This part carries and seals a car's hydraulic steering rack. x runs along the 24 mm rack from its toothed end, h up the pinion's axis from the rack's level.
- Subframe seats 50 mm below the rack, M12 bolts at x 165 and 425.
- Pinion axis at x 121, 15.5 mm behind the rack, leaning 15° to low x. Bearings 18 x 12 from h -29 and 42 x 12 from h 27. Valve flange at h 44: 42 mm spigot, 45.5 x 1.5 O-ring, M8 screws at ±(25, 27).
- Opposite the pinion: 34 mm yoke, M36 x 2 adjuster, staked.
- 40 mm cylinder, x 326 to 482; 3 mm bush and 34 x 7 seal from x 305. Stopper 41 mm, its 47 x 5 mm collar seated at x 505, 47 mm circlip; the far oil port feeds the cylinder through the stopper's gallery, x 490 to 496.
- Tie rod joint, 36 to 40 mm, stops at x 74. Boots 62 mm. Two M12 x 1 oil ports.
- 100 bar; 8 kN each way into the seats; salt.
- 100,000 a year. Our pressure dies: no slanted slides, walls to 7 mm.

The leaning tower and thick bosses rule out our pressure dies, so this is a gravity die casting in A356, aged to T6. The die parts on the vertical plane through the rack, and steel cores form the long bores. The rack tube's core tapers from 31.5 to 27 mm so that it can be drawn.

The cylinder is 50 mm outside. Pockets between its ribs save metal and leave at least 2.9 mm of wall, at 74 MPa hoop stress under 100 bar. They are left out low down round the far mounting boss, which needs the full wall.

Each 28 mm mounting boss would bend under the rack's push, so a 6.6 mm web braces it both ways along x. The web stops 3 mm short of the seat.

The cylinder's bores step down from the far end, so seal, rack and stopper all enter there. The near end has a flat face at x 74 for the tie rod joint. Two notches at the adjuster's thread take its staked rim.

The part in build123d (millimetres):

```python
"""Main housing."""

import functools
import math
from build123d import *

RACK_L = 580
STOP_XS, OVERTRAVEL = (74, 512), 3  # the faces on which the car's inner tie rod joints, 36 to 40 across, end the stroke
STROKE = (STOP_XS[1] - RACK_L, STOP_XS[0])
TRAVEL = (STROKE[0] - OVERTRAVEL, STROKE[1] + OVERTRAVEL)  # of the bare gear, whose piston goes on to the cylinder's ends
TILT, PINION_X, PINION_Y = 15, 121, 15.5  # the pinion's helix angle equals its tilt
PISTON_X = 401
PISTON_W = 8
DRAFT = 2
AXIS_Z = 50  # the rack's axis over the mounting faces
NEAR_X, NECK_X, STEP_X, FAR_X = 59, 77, 291, 517
TUBE_D, CYLINDER_D, RIB_R, RIB_W, FIN_W, FIN_EDGE = 40, 50, 25.5, 7, 6.6, 1.5
BODY = [(60.5, NEAR_X), (62, NEAR_X + 1), (62.6, 72.5), (67, 73), (67, 75.5), (47, 80), (45, 105), (TUBE_D - 1, 158), (TUBE_D - 1, STEP_X), (CYLINDER_D - 0.5, STEP_X + 1), (CYLINDER_D, 466),
        (54, 473), (56.5, 482), (58.5, 498), (67, 499), (67, 501), (62.6, 501.5), (62, FAR_X)]
POCKET_X, POCKET_PITCH, POCKET_L, POCKET_R, POCKET_FLOOR = 295.5, 24.5, 18.5, 1.8, 23.1
GRID = [(POCKET_X + k * POCKET_PITCH, POCKET_X + k * POCKET_PITCH + POCKET_L) for k in range(7)]
UPPER_ROW, LOWER_ROW, SLOT_ROW = (19.3, 32, 24.2), (4, 15, 23.9), (6.5, 12.5, 22.9)  # from z, to z, the floor's half width
POCKETS = {1: [(UPPER_ROW, GRID), (LOWER_ROW, GRID)],  # behind and in front: each row with its spans along x
           -1: [(UPPER_ROW, [(298, 308), *GRID[1:6], (GRID[6][0], 473)]), (LOWER_ROW, [*GRID[2:5], GRID[6]]), (SLOT_ROW, [GRID[5]])]}
LUG = [(183, 25, 0), (187.5, 25, 3), (196, 45.5, 7), (212.5, 25, 10), (219, 25, 0)]
FIN = [(345, 25, 0), (350, 25, 3), (355, 38.5, 3), (399, 38.5, 0)]
GUSSET = [(434, 25, 0), (441, 25, 20), (465, 32, 25), (485, 29.7, 0)]
LUG_PAD, KNOB_X, KNOB = (198.3, 32, 11.5, 6.5), 400, [(34, 15), (22, 27), (17.5, 39), (0, 39.5)]  # the round pad behind the lug: x, z, diameter, y; the round boss at the fin's end
MOUNTS, MOUNT_D = (165, 425), 28  # for M12 bolts 260 apart
MOUNT_WEB = [(-66, 25, 0), (-58, 25, 30), (-13, 47, 3), (13, 47, 3), (58, 25, 30), (66, 25, 0)]  # on the bottom rib, braces each boss along the rack
FULL_WALL = (GRID[2][0] - 3, -17)  # beyond this x and below this z the cylinder has no pockets, as it carries the far boss
MOUNT_TAP = (12, 1.75, 21, 24)
FLANGE_TAP = (8, 1.25, 16, 18)
PORT_XS = (321, 492)
PORT_RS = (38, 40)
PORT_ANGLE = 42
BOSS_KNEE, PORT_BOSSES = 11, [(22, 6.5, 303.5, 333.5, 25.6), (20, 6, 481.5, 503, 30.2)]  # width and upper radius of the face; ends and top of the root
RIM_WEB, RIM_WEB_L = [(498, 29), (501.8, 29), (501, 33.4), (499, 33.4)], 21  # carries the far rim on to its port boss
YOKE_BOSS_D, YOKE_FACE = 46, 43
TOWER = [(14.5, -35), (16, -18), (16.5, 7), (27, 24), (27.5, 38)]  # radius, h
JOINT_H, JOINT_W, FLANGE_T, EAR, EAR_R = 44, 82, 12, (25, 27), 10
BORE_D, SEAL_D, GLAND_D, CLIP_BORE, COLLAR_X = 40, 34, 41, 47, 505  # 8 kN at 100 bar
BUSH_X, BUSH_L, SEAL_L = 305, 3, 7
RELIEF = (36, 316.5)  # the middle port opens here, where the rack seal passes clear of it
CYLINDER = (PISTON_X + TRAVEL[0] - PISTON_W / 2, PISTON_X + TRAVEL[1] + PISTON_W / 2)
CYLINDER_BORE = [(SEAL_D, BUSH_X), (SEAL_D, BUSH_X + BUSH_L + SEAL_L), (SEAL_D + 0.8, RELIEF[1]), RELIEF, (RELIEF[0], CYLINDER[0]), (BORE_D, CYLINDER[0]), (BORE_D, CYLINDER[1]), (GLAND_D, CYLINDER[1] + 2),
                 (GLAND_D, COLLAR_X - 2), (GLAND_D + 1.2, COLLAR_X), (CLIP_BORE, COLLAR_X), (CLIP_BORE, FAR_X)]  # each seal has its lead-in
TUBE_CORE = [(54, NEAR_X), (53, 72), (42, STOP_XS[0]), (31.5, STOP_XS[0]), (27, BUSH_X)]
CLIP_GROOVE = (49.5, 510, 1.85)  # DIN 472 47 x 1.75
BALL_H, BALL = 27, (20, 42, 12)  # bearing 6004
FOOT_H, FOOT = -29, (12, 18, 12)  # needle bearing HK1212
PINION_BORES = [(BALL[1], BALL_H), (35, 21), (22, FOOT_H + 13), (FOOT[1] - 0.02, FOOT_H)]  # diameter, floor
FACE_GROOVE = (45, 49.4, 1.15)
YOKE_BORE = 34
YOKE_FLOOR = 3
PLUG_THREAD = 36
PLUG_FLOOR = 27
STAKE_D, STAKE_R, STAKE_DEPTH = 6, 16, 3  # two notches in the thread's mouth, into which the adjuster's rim is staked
NUT_THREAD = 12
NUT_PITCH = 1
PORT_TAP = 11.5
PORT_DEPTH = 13
PORT_MOUTH = 13
PASSAGE_D = 4
CYLINDER_PASSAGE = 22
POINT = math.tan(math.radians(31)) / 2  # depth of a 118 degree drill point for each mm of diameter
RACK_AXIS = Plane.YZ.location
PINION_AXIS = Location((PINION_X, PINION_Y, 0), (0, -TILT, 0))
YOKE_AXIS = Location((PINION_X, 0, 0), (90, 0, 0))
CYLINDER_PORTS = [Location((x, 0, 0), (90 - PORT_ANGLE, 0, 0)) * Pos(0, 0, r) for x, r in zip(PORT_XS, PORT_RS)]
STAKES = [(0, STAKE_R), (0, -STAKE_R)]
SCREW_PLACES = [EAR, (-EAR[0], -EAR[1])]
UP = (Align.CENTER, Align.CENTER, Align.MIN)
SLOPE = math.tan(math.radians(DRAFT))


def turned(profile, place=Location(), solid=True):
    """A profile turned about the z axis of place; a solid one is closed to the axis."""
    points = [(0, profile[0][1]), *profile, (0, profile[-1][1])] if solid else profile
    with BuildPart() as body:
        with BuildSketch(Plane.XZ):
            Polygon(*dict.fromkeys((d / 2, z) for d, z in points), align=None)
        revolve(axis=Axis.Z)
    return place * body.part


def ring(bore, outside, start, end, place=Location()):
    return turned([(bore, start), (outside, start), (outside, end), (bore, end)], place, solid=False)


def tapped(place, thread, pitch, depth, drilled):
    """A blind tapped hole under the face at place."""
    core = thread - pitch
    return turned([(thread, 1), (thread, -depth), (core, -depth), (core, -drilled), (0, -drilled - core * POINT)], place)


def rod(d, start, end, place=Location()):
    return turned([(d, start), (d, end)], place)


def ear_outline(side, root):
    """One ear of the flange, run on to the parting of the die at y = root."""
    edge, tip = side * (EAR[0] + EAR_R), side * (EAR[1] + EAR_R)
    with BuildSketch() as ear:
        Polygon((0, root), (edge + side * abs(tip - root) * SLOPE, root), (edge, tip), (side * (EAR[0] - EAR_R), tip), (0, side * 18), align=None)
        fillet(ear.vertices().filter_by(lambda v: abs(v.Y - tip) < 0.1), EAR_R - 0.5)
    return ear.sketch


def tower_section(r):
    """Round behind the pinion, widest at the parting of the die."""
    wide = r + PINION_Y * SLOPE
    with BuildSketch() as section:
        with BuildLine():
            ThreePointArc((r, 0), (0, r), (-r, 0))
            Line((-r, 0), (-wide, -PINION_Y))
            ThreePointArc((-wide, -PINION_Y), (0, -max(r, PINION_Y + 3)), (wide, -PINION_Y))
            Line((wide, -PINION_Y), (r, 0))
        make_face()
    return section.sketch


def drafted_slab(bottom, top, root):
    """All between two levels, thinning to both sides of y = root so that it leaves the die."""
    with BuildPart() as slab:
        with BuildSketch(Plane.YZ):
            Polygon((root, bottom), (root + 60, bottom + 60 * SLOPE), (root + 60, top), (root - 60, top), (root - 60, bottom + 60 * SLOPE), align=None)
        extrude(amount=60, both=True)
    return slab.part


def tower():
    with BuildPart() as flange:
        with BuildSketch(Plane.XY.offset(JOINT_H)):
            add(tower_section(TOWER[-1][0] + 0.5))
            add([ear_outline(side, -PINION_Y) for side in (1, -1)])
        extrude(amount=-2 * FLANGE_T)
        add(drafted_slab(JOINT_H - FLANGE_T - 2, JOINT_H, -PINION_Y), mode=Mode.INTERSECT)
    with BuildPart() as body:
        for r, h in TOWER:
            with BuildSketch(Plane.XY.offset(h)):
                add(tower_section(r))
        loft(ruled=True)
        with BuildSketch(Plane.XY.offset(JOINT_H - 1)):  # the near ear stands on the neck
            add(ear_outline(-1, -PINION_Y))
        extrude(amount=-2 * FLANGE_T - 4)
        add(drafted_slab(TOWER[0][1] + 0.5, JOINT_H, -PINION_Y), mode=Mode.INTERSECT)
        add(flange.part)
    return PINION_AXIS * body.part


def cylinder_pockets(side):
    """The hollows between the cylinder's cross ribs and long ribs; the rows fade from the top and bottom ribs toward the sides, and the two slots in front are the deepest."""
    rows = []
    for (low, high, floor), spans in POCKETS[side]:
        with BuildPart() as row:
            with BuildSketch(Plane.XZ.offset(-side * FIN_W / 2)):
                for start, end in spans:
                    with Locations(((start + end) / 2, (low + high) / 2)):
                        RectangleRounded(end - start, high - low, POCKET_R)
            extrude(amount=-side * RIB_R, taper=-DRAFT)
            with BuildSketch(Plane.YZ):
                Ellipse(floor, POCKET_FLOOR)
            extrude(amount=FAR_X, mode=Mode.SUBTRACT)
            mirror(about=Plane.XY)
            with Locations((FULL_WALL[0], 0, FULL_WALL[1])):
                Box(FAR_X, FAR_X, AXIS_Z, align=(Align.MIN, Align.CENTER, Align.MAX), mode=Mode.SUBTRACT)
        rows.append(row.part)
    return rows


def fin(outline):
    """Rises from the top rib, with blended feet and rounded edges."""
    with BuildPart() as body:
        with BuildSketch(Plane.XZ) as side:
            Polygon((outline[-1][0], 21), *[(x, z) for x, z, _ in outline[::-1]], (outline[0][0], 21), align=None)
            for x, z, radius in outline[1:-1]:
                fillet(side.vertices().sort_by_distance((x, z, 0))[0], radius)
        extrude(amount=FIN_W / 2, both=True, taper=DRAFT)
        fillet([rim for face in body.faces().filter_by(Plane.XZ) for rim in face.edges() if rim.center().Z > 24 and outline[0][0] + 1 < rim.center().X < outline[-1][0] - 1], FIN_EDGE)
    return body.part


def rounded(profile, radius, place):
    """A solid turned profile whose inner corners are rounded."""
    with BuildPart() as body:
        with BuildSketch(Plane.XZ) as half:
            Polygon((0, profile[0][1]), *[(d / 2, z) for d, z in profile], align=None)
            fillet(half.vertices().filter_by(lambda v: v.X > 0 and v.Y > profile[0][1]), radius)
        revolve(axis=Axis.Z)
    return place * body.part


def boss_section(width, low, high, radius):
    """Round below, with two corners of that radius above."""
    with BuildSketch() as section:
        with BuildLine():
            sides = FilletPolyline((width / 2, low + width / 2), (width / 2, high), (-width / 2, high), (-width / 2, low + width / 2), radius=radius)
            ThreePointArc(sides @ 1, (0, low), sides @ 0)
        make_face()
    return section.sketch


def port_boss(place, width, radius, start, end, top):
    """Swells from its face into the cylinder; its back runs level to the top of the housing."""
    with BuildPart() as boss:
        with BuildSketch(Plane(place)):
            add(boss_section(width, -width / 2, width / 2, radius))
        for y, high, less, corner in ((BOSS_KNEE, top + 0.6, 0.8, 2), (0, top, 0, 1)):
            with BuildSketch(Plane.XZ.offset(y)), Locations(((start + end) / 2, 0)):
                add(boss_section(end - start - less, y - 19, high, corner))
        loft(ruled=True)
    return boss.part


@functools.cache
def housing_body():
    """The outside of the main housing. Its die parts at y = 0."""
    with BuildPart() as web:  # ties the near ear to the collar
        add(rod(66, NECK_X - 3, NECK_X + 12, RACK_AXIS))
        Box(200, 17, 40, align=(Align.CENTER, Align.MAX, Align.MIN), mode=Mode.INTERSECT)
        add(rod(45, NEAR_X, PINION_X, RACK_AXIS), mode=Mode.SUBTRACT)
        add(rod(100, 18, JOINT_H, PINION_AXIS), mode=Mode.INTERSECT)
    with BuildPart() as body:
        add(turned(BODY, RACK_AXIS))
        with BuildSketch(Plane.YZ.offset(NECK_X)) as tube:  # with four long ribs
            Circle(TUBE_D / 2)
            Polygon((0, 3.2), (-RIB_R + 0.3, 2.2), (-RIB_R + 0.3, -2.2), (0, -3.2), (RIB_R - 0.3, -2.2), (RIB_R - 0.3, 2.2), align=None)
            Polygon((0, RIB_R - 0.2), (-RIB_W / 2, RIB_R - 0.5), (-RIB_W / 2, 0.5 - RIB_R), (0, 0.2 - RIB_R), (RIB_W / 2, 0.5 - RIB_R), (RIB_W / 2, RIB_R - 0.5), align=None)
            fillet(tube.vertices().filter_by(lambda v: v.center().length < TUBE_D / 2 + 0.1), 2.5)
            fillet(tube.vertices().filter_by(lambda v: v.center().length > RIB_R - 1 and abs(v.X) > 1), 1)
        extrude(amount=CYLINDER[1] - NECK_X)
        add(cylinder_pockets(1) + cylinder_pockets(-1), mode=Mode.SUBTRACT)
        add([fin(LUG), fin(FIN), fin(GUSSET)])
        x, z, d, y = LUG_PAD
        add([rounded([(d + 1, 0), (d, y), (0, y)], 2, Location((x, 0, z), (-90, 0, 0))), rounded(KNOB, 5, Pos(KNOB_X, 0, 0))])
        add(tower())
        add(web.part)
        with Locations(PINION_AXIS * Pos(0, 0, JOINT_H)):  # the milled flange runs out in the collar's rim
            Box(JOINT_W, JOINT_W, 10, align=UP, mode=Mode.SUBTRACT)
        add(turned([(YOKE_BOSS_D + 2, 0), (YOKE_BOSS_D, YOKE_FACE - 1), (YOKE_BOSS_D - 2, YOKE_FACE)], YOKE_AXIS))
        for x in MOUNTS:
            add(turned([(MOUNT_D, -AXIS_Z), (MOUNT_D + 1, -10)], Pos(x, 0, 0)))
            add(Location((x, 0, 0), (180, 0, 0)) * fin(MOUNT_WEB))
        add([port_boss(place, *sizes) for place, sizes in zip(CYLINDER_PORTS, PORT_BOSSES)])
        with BuildSketch(Plane.XZ):
            Polygon(*RIM_WEB, align=None)
        extrude(amount=RIM_WEB_L)
    return body.part


def line_port(place, passage):
    """M12 x 1 port with a 118 degree seat for the flare."""
    return [tapped(place, NUT_THREAD, NUT_PITCH, PORT_TAP, PORT_DEPTH), rod(PASSAGE_D, -passage, 0, place), turned([(PORT_MOUTH + 2, 1), (0, -PORT_MOUTH / 2)], place)]


with BuildPart() as housing:
    add(housing_body())
    add(turned(TUBE_CORE, RACK_AXIS), mode=Mode.SUBTRACT)
    add(turned(CYLINDER_BORE, RACK_AXIS), mode=Mode.SUBTRACT)
    add(rod(CLIP_GROOVE[0], CLIP_GROOVE[1], CLIP_GROOVE[1] + CLIP_GROOVE[2], RACK_AXIS), mode=Mode.SUBTRACT)
    add([rod(d, floor, JOINT_H, PINION_AXIS) for d, floor in PINION_BORES], mode=Mode.SUBTRACT)
    add(ring(*FACE_GROOVE[:2], JOINT_H - FACE_GROOVE[2], JOINT_H, PINION_AXIS), mode=Mode.SUBTRACT)
    add(turned([(YOKE_BORE, YOKE_FLOOR), (YOKE_BORE, PLUG_FLOOR), (PLUG_THREAD, PLUG_FLOOR), (PLUG_THREAD, YOKE_FACE)], YOKE_AXIS), mode=Mode.SUBTRACT)
    add([rod(STAKE_D, YOKE_FACE - STAKE_DEPTH, YOKE_FACE, YOKE_AXIS * Pos(*at)) for at in STAKES], mode=Mode.SUBTRACT)
    add([tapped(PINION_AXIS * Pos(*at, JOINT_H), *FLANGE_TAP) for at in SCREW_PLACES], mode=Mode.SUBTRACT)
    add([tapped(Location((x, 0, -AXIS_Z), (180, 0, 0)), *MOUNT_TAP) for x in MOUNTS], mode=Mode.SUBTRACT)
    add([cut for place in CYLINDER_PORTS for cut in line_port(place, CYLINDER_PASSAGE)], mode=Mode.SUBTRACT)

result = housing.part
```
